This slider joins a pipette's motor screw to the magnet that moves the pistons. It keeps the screw from turning, limits the travel and shows the home position. Heights count from the motor's flat underside, radii from the common axis.

- It runs in a plastic tube with a bore of 11.1 below, widening to 11.8 at the motor. A slot 2.2 wide passes through the back of the tube from radius 4.5 outward; its floor is at -31.1.
- Travel between hard stops: 20, using the motor's underside and the slot's floor. Home is 3 above the lower stop.
- Screw from above: plain end 3 across and 5 long, ending at -22.3 at home, with a cross hole of 1.5 at 2.4 from its end.
- Magnet: 8 across, 4.5 high, working face at -28.3 at home and standing proud.
- Reflective sensor behind the slot, at radius 10.3; it needs a surface within 1 mm.
- Loads: 18 N push, 13 N pull, 6 N mm torque.
- One per pipette, 3,000 a year.

One fin can do three of the jobs. It is 2 mm wide in the 2.2 mm slot, so it stops rotation. It is 11.1 mm high, which leaves exactly 31.1 - 11.1 = 20 mm between slot floor and motor. It ends at about radius 9.5, 0.8 to 0.9 mm from the sensor, and so serves as the home flag.

I mould the slider in PA6, which slides well dry. The lower body is 10.7 mm across and runs freely in the bore. Its seat for the magnet is 8.1 mm wide and 4.3 mm deep, so the bonded magnet stands 0.2 mm proud and meets the pistons' cap first.

Above it a 6.2 mm boss takes 5 mm of the screw. A 1.5 mm cross hole lets a 5 mm spring pin lock the two without standing out. Between screw and magnet 1.5 mm of solid floor carries the push.

CAD program (OpenSCAD, mm):

```openscad
// Slider. Its lower face is at z = 0, which at home is -28.1 from the motor's underside.
// MAGNET_Z, SLIDER_Z and MOTOR_Z count from a plane 41 below that underside.

$fn = 96;

DRAFT = 0.6;
PIN_D = 1.5;
MAGNET_H = 4.5;
MAGNET_SEAT_D = 8.1;
MAGNET_SEAT = 4.3;
DRAW = 17;
MAGNET_Z = 12.7;
SLIDER_Z = MAGNET_Z + MAGNET_H - MAGNET_SEAT;
SLIDER_H = 10.8;
FLAG_W = 2;
LEAD_D = 3;
LEAD_SEAT = 5;
LEAD_PIN = 2.4;
MOTOR_Z = 41;
eps = 0.01;

// A round boss or hole that narrows upwards.
module post(d, length, taper = DRAFT) {
    cylinder(h = length, r1 = d / 2, r2 = d / 2 - length * tan(taper));
}

// An oblong boss that narrows upwards.
module pad(w, h, length, taper = DRAFT) {
    inset = 2 * length * tan(taper);
    linear_extrude(height = length, scale = [(w - inset) / w, (h - inset) / h])
        square([w, h], center = true);
}

difference() {
    union() {
        post(10.7, MAGNET_H + 1.2);
        post(6.2, SLIDER_H);
        // key, stop and flag for the home sensor
        translate([0, 6.75, 0])
            pad(FLAG_W, 5.5, MOTOR_Z - DRAW - SLIDER_Z);
    }
    translate([0, 0, -eps])
        post(MAGNET_SEAT_D, MAGNET_SEAT + eps, taper = 0);
    translate([0, 0, SLIDER_H - LEAD_SEAT])
        post(LEAD_D + 0.05, LEAD_SEAT + eps, taper = 0);
    translate([-4, 0, SLIDER_H - LEAD_SEAT + LEAD_PIN])
        rotate([0, 90, 0])
            post(PIN_D, 8, taper = 0);
}
```
